The front and rear walls of a steel waste bin need a stiff top edge on which two plastic lids can lie.

Datum: the wall's outer face, at the level of the lids' underside.

- The wall is 2.66 mm thick and its top edge is 6.9 mm below the datum. The bin is 1,829 mm wide.
- At each end, a flange of the side wall laps the outer face. It is 28 mm wide and 2.66 mm proud.
- The side walls carry rails of nearly the same section; the rails meet at 90° and are welded.
- The truck allows the side rails 57 mm outside the side walls.
- On the rear rail, three hinge brackets are welded over the outer corner. They need 12 mm of the top and 40 mm of the back.
- Loads: falling lids, and a 311 N pull by hand.
- It stands in rain and is painted after welding; it must not hold water.
- The works has a laser and a press brake, but no section rolls.
- 2,000 a year.

A folded section that hooks over the wall locates itself and makes a closed, stiff edge once welded. This one is 3.42 mm mild steel, laser-cut and bent three times into a G. It stands 38 mm out, so that the side rails, which share its width, keep inside their 57 mm. It is 76 mm high, which leaves ample flat back for the hinge brackets. A lip turns down 22 mm inside the wall.

The lower leg stops 1 mm short of the wall, a gap the weld fills. Seven notches, the inner five 58 mm long, break that leg's edge so that water drains out. The outer two also clear the side walls' flanges, which would otherwise hold the rail off the wall.

Both ends are mitred in the flat blank, so the rails meet at 90° without end caps. The outer webs run on to meet corner to corner. Lip, lower leg and top are bent in that order.

CAD program (FreeCAD, mm):

```python
"""Long rail."""

import math

import FreeCAD as App
import Part
from FreeCAD import Vector

WALL_T = 2.66
SHEET_T = 3.42
BEND_R = 3.5
HEEL = BEND_R + SHEET_T
FIT_GAP, BEAD_GAP = 1, 6  # room for the brake's scatter, which the welds fill; reach of the weeps from the wall, left unwelded
WIDTH = 1829
LAP = 28
RAIL_W, RAIL_H = 38, 76
RAIL_LIP, RAIL_WEEPS = 22, 7  # a lip turned down inside the wall; notches in a long rail's lower leg


def bend(y, z, radius, start, stop):
    """Start, middle and end of an arc about (y, z), angles in degrees from +Y towards +Z."""
    angles = [math.radians(a) for a in (start, (start + stop) / 2, stop)]
    return [Vector(0, y + radius * math.cos(a), z + radius * math.sin(a)) for a in angles]


def rail(length, gap):
    """G section that hooks over a wall of that length, mitred at both ends; its lower leg stops that gap short of the wall."""
    end = length / 2
    outer, inner, back = RAIL_W - HEEL, BEND_R - WALL_T, WALL_T + SHEET_T
    stops = [
        [Vector(0, -gap, -RAIL_H)],
        bend(-outer, HEEL - RAIL_H, HEEL, 270, 180),
        bend(-outer, -HEEL, HEEL, 180, 90),
        bend(back - HEEL, -HEEL, HEEL, 90, 0),
        [Vector(0, back, -RAIL_LIP)],
        [Vector(0, WALL_T, -RAIL_LIP)],
        bend(back - HEEL, -HEEL, BEND_R, 0, 90),
        bend(-outer, -HEEL, BEND_R, 90, 180),
        bend(-outer, HEEL - RAIL_H, BEND_R, 180, 270),
        [Vector(0, -gap, SHEET_T - RAIL_H)],
    ]
    edges = []
    for last, stop in zip(stops[-1:] + stops, stops):
        edges.append(Part.LineSegment(last[-1], stop[0]).toShape())
        if len(stop) == 3:
            edges.append(Part.Arc(*stop).toShape())
    profile = Part.Face(Part.Wire(edges))
    profile.translate(Vector(-end - outer, 0, 0))
    section = profile.extrude(Vector(2 * (end + outer), 0, 0))

    corners = [(end + outer, -outer), (end + outer, back), (end - back, back),
               (end - back, -inner), (end + inner, -inner), (end + outer, -outer)]
    mitre = Part.Face(Part.makePolygon([Vector(x, y, 0) for x, y in corners])).extrude(Vector(0, 0, -RAIL_H))

    # the webs meet corner to corner
    plate_l = length + 2 * (RAIL_W - SHEET_T)
    plate = Part.makeBox(plate_l, SHEET_T, RAIL_H - 2 * HEEL, Vector(-plate_l / 2, -RAIL_W, HEEL - RAIL_H))
    mirrored = mitre.mirror(Vector(0, 0, 0), Vector(1, 0, 0))
    return section.cut(mitre).cut(mirrored).fuse(plate).removeSplitter()


# weeps; the outer ones clear the laps
pitch = WIDTH / (RAIL_WEEPS - 1)
weeps = [
    Part.makeBox(
        2 * (LAP + FIT_GAP), 2 * BEAD_GAP, SHEET_T,
        Vector(i * pitch - WIDTH / 2 - LAP - FIT_GAP, -BEAD_GAP, -RAIL_H),
    )
    for i in range(RAIL_WEEPS)
]

result = rail(WIDTH, FIT_GAP).cut(weeps).removeSplitter()
Part.show(result)
```
